A rotary table's spindle has to be drawn down through its ball bearing, so that the table cannot lift. Design the piece at the lower end that does the pulling.

Heights are from the lower face of the bearing's inner ring. That ring has a 15 mm bore and is 20.4 mm across; the parts outside it, from 20.9 mm, stand still and must not be touched. The spindle ends 0.7 mm above the datum and has an M6 thread in its end, which a key can reach from above through the table's centre hole. The housing's underside is 5.8 mm below the datum, and nothing may stick out past it, the fastener included. The pull is 200 N, set by feel and kept for years. The piece turns with the spindle, in oil mist and some coolant. Yearly need: 3,000.

With 5.8 mm of height for everything, a cap screw's 6 mm head alone would not fit. I use a flat disc 5 mm thick with a 90 degree countersink, so an M6 countersunk screw finishes flush, 0.8 mm inside the housing.

The disc is 20 mm across: it bears on the inner ring but stays off the standing parts. After its 0.5 mm chamfers it bears between 15 and 19 mm, an area of 107 mm², so 200 N presses with only 2 MPa. The face is plain, with no spigot. It therefore cannot bottom on the spindle, and the 0.7 mm gap lets the screw set the pull. At 200 N an M6 screw is hardly tight, at about 0.24 N m, so friction alone would not keep it for years. It gets thread lock, and an M6 x 6 grub screw, run into the spindle beforehand, is turned down on its tip from above while the screw is held.

The screw hole is 6.6 mm. The disc is turned from free-cutting steel bar, tumbled to remove burrs and blackened against rust.

The model, in OpenSCAD:

```openscad
// Retainer. Its origin is in its lower, countersunk face and z points down: the bearing's face is at z = -5.

$fn = 96;

CHAMFER = 0.5;
CLEAR = [[3, 3.4], [4, 4.5], [5, 5.5], [6, 6.6]];
RETAINER_D = 20;
RETAINER_T = 5;
RETAINER_M = 6;
SUNK_HEAD_D = 13.44;

module retainer() {
    r = RETAINER_D / 2;
    hole_r = lookup(RETAINER_M, CLEAR) / 2;
    sunk_r = SUNK_HEAD_D / 2;

    rotate_extrude()
        polygon([
            [hole_r, -RETAINER_T],
            [r - CHAMFER, -RETAINER_T],
            [r, -RETAINER_T + CHAMFER],
            [r, -CHAMFER],
            [r - CHAMFER, 0],
            [sunk_r, 0],
            [hole_r, hole_r - sunk_r]  // 90 degree countersink
        ]);
}

retainer();
```
